Upper shell of an inspection drone, 60 a year, painted dark; the sun heats it to 80 C. Drips fall on it. Datum: frame centre at ground level, x to the tail, z up, mm.

- Meets the lower shell at z 212, on a rounded plan 334 × 184 centred at x 1.
- Four 18 mm arm tubes leave at 45 degrees, rising 8, with axes at z 212 where they cross the shell.
- Deck at z 222 with M3 threads at (-76, ±36), (-33, ±66), (86, ±59).
- Range sensors, 15 × 30, each behind a 19 × 35 × 1 window: one faces up at x -34, z 278; one faces forward at x -150, z 232.
- Radio housing, 123 × 76 about x 83, underside at z 281, screws on 70 × 34 about x 73, harness at x 38.
- M8 video socket at (-139, -50, 232).
- Battery plug at the tail, 24 wide, top at z 212.6.
- Warm air must escape.

At 60 a year a mould doesn't pay, so the shell is printed, in a resin whose heat deflection lies above 100 C. The wall is 1.5 mm and the double curvature stiffens it. The dome rises 68 mm, just enough to cover the upward sensor.

Because the rim lies at the tubes' axes, each arm needs only a half-round notch that is open below, and the canopy lifts straight off. Short collars stiffen those notches.

Six wells reach down to the deck. Their 3.5 mm floors have 5.15 mm holes for metal sleeves, so the screws clamp metal and not warm resin. Flat seats carry the two sensor windows, and a thick boss takes the video socket.

A pedestal of 92 by 54 mm makes a level deck for the radio housing. The air outlets are slots in its side and rear walls, close under the housing, where falling drips don't reach them directly. A 28 mm notch at the tail clears the battery plug.

The model, in FreeCAD:

```python
"""Canopy."""

import math
import FreeCAD as App
import Part
from FreeCAD import Vector

DIAGONAL = 900
DIHEDRAL = 8
AZIMUTHS = (135, 225, 315, 45)  # rotors 1 to 4: front right, front left, rear left, rear right
FRAME_Z, FRAME_GAP, PLATE_T = 205, 30, 2  # middle of the two centre plates
LOWER_Z, UPPER_Z = FRAME_Z - FRAME_GAP / 2 - PLATE_T, FRAME_Z + FRAME_GAP / 2
RISE = math.tan(math.radians(DIHEDRAL))
CLEAR = {2.5: 2.9, 3: 3.4}  # clearance holes
ROOT_R = 66
POD_Z = FRAME_Z + (DIAGONAL / 2 - ROOT_R) * RISE
BOARD_T = 1.6
SHELL_SCREWS = ((-76, 36), (-33, 66), (86, 59))  # each on both sides
BOARD_LIFT = 10
MAIN_PLUG = (24, 11)
PLUG_Z = LOWER_Z + PLATE_T + BOARD_LIFT + BOARD_T  # underside of the battery's socket and plug
RANGER = (15, 30, 16)
RANGER_UP_X = -34
RANGER_UP_H = 40
RANGER_FRONT = (-134, 232)
PANE, PANE_HOLE, PANE_GAP, PANE_FRAME = (19, 35, 1), (14, 30), 2.5, (24, 39)  # the gap lies between a sensor and its pane's seat
RIM_Z, SHELL_X, SHELL_L, SHELL_W, SHELL_WALL, PLAN_FULLNESS = 212, 1, 334, 184, 1.5, 2.2
CANOPY_DOME = (68, 2.5, 0)
KEEL_END = 148
PLUG_NOTCH = 28
COLLAR_D, COLLAR_END, ARM_HOLE = 26, 121, 19.5
WELL_D, WELL_BORE, WELL_FLOOR, DECK_T = 10, 6.6, 3.5, 2.5
LIMITER_HOLE = 5.15
PEDESTAL, PEDESTAL_X, PEDESTAL_SCREWS, DECK_HOLE = (92, 54), 73, (70, 34), (38, 12)  # under the radio housing
RADIO_BOX_Z = 281
VIDEO_PORT = (-139, -50, 232, 226)  # x, y, z, heading
PORT_BOSS, PORT_THREAD = (16, 7), 8  # M8 connector
REAR_OUTLET, SIDE_OUTLET = (274, 30, 6), (91, 276, 28, 4)  # in the pedestal's walls, under the housing's eaves: (x,) z, length, height
X, Y, Z = Vector(1, 0, 0), Vector(0, 1, 0), Vector(0, 0, 1)


def both_sides(points):
    return [(x, side * y) for x, y in points for side in (1, -1)]


def bolt_circle(pcd, count=4, start=45):
    return [(pcd / 2 * math.cos(a), pcd / 2 * math.sin(a)) for a in (math.radians(start + 360 * k / count) for k in range(count))]


def grid(length, width, x=0):
    return both_sides([(x - length / 2, width / 2), (x + length / 2, width / 2)])


def at(x, y, z, rotation=App.Rotation()):
    return App.Placement(Vector(x, y, z), rotation)


def discs(points, d, z, height):
    return [Part.makeCylinder(d / 2, height, Vector(x, y, z)) for x, y in points]


def oval(z, inset=0.0, size=1.0, shift=0.0):
    """The body's plan, drawn in by inset and then shrunk to size."""
    full = lambda v: math.copysign(abs(v) ** (2 / PLAN_FULLNESS), v)
    points = [Vector(SHELL_X + shift + size * (SHELL_L / 2 - inset) * full(x), size * (SHELL_W / 2 - inset) * full(y), z) for x, y in bolt_circle(2, 24, 7.5)]
    curve = Part.BSplineCurve()
    curve.interpolate(Points=points, PeriodicFlag=True)
    return Part.Wire([curve.toShape()])


def dome(height, fullness, rake, inset=0.0):
    """The solid between the rim and the crown of the canopy."""
    levels = []
    for rise in (0, 0.2, 0.4, 0.58, 0.73, 0.85, 0.93, 0.975, 0.995):
        levels.append(oval(RIM_Z + rise * (height - inset), inset, (1 - rise**fullness) ** (1 / fullness), rake * rise**2))
    return Part.makeLoft(levels, True, False, False, 8)


def arm_at(azimuth):
    return at(0, 0, 0, App.Rotation(Z, azimuth)) * at(DIAGONAL / 2, 0, POD_Z, App.Rotation(Y, -DIHEDRAL))


def across_arm(azimuth, r):
    """The frame on an arm's axis at that distance from the centre, x outward along the arm."""
    return arm_at(azimuth) * at((r - DIAGONAL / 2) / math.cos(math.radians(DIHEDRAL)), 0, 0)


def collars():
    above = Part.makeBox(400, 400, 60, Vector(-200, -200, RIM_Z))
    collar = Part.makeCylinder(COLLAR_D / 2, 25, Vector(0, 0, 0), Vector(-1, 0, 0))
    return [collar.transformed(across_arm(azimuth, COLLAR_END).toMatrix()).common(above) for azimuth in AZIMUTHS]


def arm_notches():
    """Room for the tubes, open toward the rim."""
    r = ARM_HOLE / 2
    left, right = Vector(0, r, 0), Vector(0, -r, 0)
    low_left, low_right = Vector(0, r, -20), Vector(0, -r, -20)
    profile = Part.Wire([
        Part.Arc(left, Vector(0, 0, r), right).toShape(),
        Part.LineSegment(right, low_right).toShape(),
        Part.LineSegment(low_right, low_left).toShape(),
        Part.LineSegment(low_left, left).toShape(),
    ])
    notch = Part.Face(profile).extrude(Vector(-34, 0, 0))
    return [notch.transformed(across_arm(azimuth, COLLAR_END + 5).toMatrix()) for azimuth in AZIMUTHS]


def window(size, corner, plane, depth):
    """A block with rounded corners, from the plane down to depth."""
    length, width = size[:2]
    block = Part.makeBox(length, width, depth, Vector(-length / 2, -width / 2, -depth))
    upright = [e for e in block.Edges if abs(e.CenterOfMass.z + depth / 2) < 0.01]
    return block.makeFillet(corner, upright).transformed(plane.toMatrix())


def slot(length, height, plane, depth):
    """A slot that reaches depth to each side of the plane."""
    r = height / 2
    a = length / 2 - r
    profile = Part.Wire([
        Part.LineSegment(Vector(-a, -r, -depth), Vector(a, -r, -depth)).toShape(),
        Part.Arc(Vector(a, -r, -depth), Vector(a + r, 0, -depth), Vector(a, r, -depth)).toShape(),
        Part.LineSegment(Vector(a, r, -depth), Vector(-a, r, -depth)).toShape(),
        Part.Arc(Vector(-a, r, -depth), Vector(-a - r, 0, -depth), Vector(-a, -r, -depth)).toShape(),
    ])
    return Part.Face(profile).extrude(Vector(0, 0, 2 * depth)).transformed(plane.toMatrix())


SENSOR_ROOM = (RANGER[0] + 3, RANGER[1] + 3)
UP_PANE = at(RANGER_UP_X, 0, UPPER_Z + PLATE_T + RANGER_UP_H + RANGER[2] + PANE_GAP)
FRONT_PANE = at(RANGER_FRONT[0] - RANGER[2] - PANE_GAP, 0, RANGER_FRONT[1], App.Rotation(Vector(1, 0, 1), 180))
PORT = at(*VIDEO_PORT[:3], App.Rotation(Z, VIDEO_PORT[3]) * App.Rotation(Y, 90)) * at(0, 0, PORT_BOSS[1] / 2)

outside, room, seat = dome(*CANOPY_DOME), dome(*CANOPY_DOME, SHELL_WALL), UPPER_Z + PLATE_T
screws = both_sides(SHELL_SCREWS)

wells = discs(screws, WELL_D, seat, CANOPY_DOME[0])
wells.append(window((PANE[0] + 1, PANE[1] + 1), 5.5, FRONT_PANE, 20))
mid_wall = dome(*CANOPY_DOME, SHELL_WALL / 2)
wells = [well.common(mid_wall) for well in wells]

pedestal = window(PEDESTAL, 12, at(PEDESTAL_X, 0, RADIO_BOX_Z), 30)
canopy = outside.fuse(collars() + [pedestal]).removeSplitter()
canopy = canopy.cut(room)
canopy = canopy.cut(window((PEDESTAL[0] - 4, PEDESTAL[1] - 4), 10, at(PEDESTAL_X, 0, RADIO_BOX_Z - DECK_T), 30))

boss_l = PORT_BOSS[1] + 1
port_boss = Part.makeCylinder(PORT_BOSS[0] / 2, boss_l, Vector(0, 0, -boss_l)).transformed(PORT.toMatrix())
canopy = canopy.fuse(wells + [port_boss, window(PANE_FRAME, 7, UP_PANE, 4.5)]).removeSplitter()

cuts = [Part.makeCylinder((PORT_THREAD + 0.3) / 2, 20, Vector(0, 0, -20)).transformed(PORT.toMatrix())]
cuts += discs(screws, WELL_BORE, seat + WELL_FLOOR, CANOPY_DOME[0])
cuts += discs(screws, LIMITER_HOLE, seat, WELL_FLOOR)
cuts += discs(grid(*PEDESTAL_SCREWS, PEDESTAL_X), CLEAR[3], RADIO_BOX_Z - 4, 4)
cuts += discs([(DECK_HOLE[0], 0)], DECK_HOLE[1], RADIO_BOX_Z - 4, 4)
cuts += arm_notches()
cuts.append(window(SENSOR_ROOM, 4, UP_PANE * at(0, 0, -SHELL_WALL), 5))
cuts.append(window(PANE_HOLE, 4, UP_PANE, 5))
cuts.append(window(PANE_HOLE, 4, FRONT_PANE, 20))
cuts.append(slot(*REAR_OUTLET[1:], at(PEDESTAL_X + PEDESTAL[0] / 2, 0, REAR_OUTLET[0], App.Rotation(Vector(1, 1, 1), 120)), 3))
cuts.append(slot(*SIDE_OUTLET[2:], at(SIDE_OUTLET[0], 0, SIDE_OUTLET[1], App.Rotation(X, 90)), PEDESTAL[1]))
cuts.append(Part.makeBox(40, PLUG_NOTCH, 10, Vector(KEEL_END, -PLUG_NOTCH / 2, PLUG_Z + MAIN_PLUG[1] + 2 - 10)))
for tool in cuts:
    canopy = canopy.cut(tool)

result = canopy.removeSplitter()
Part.show(result)
```
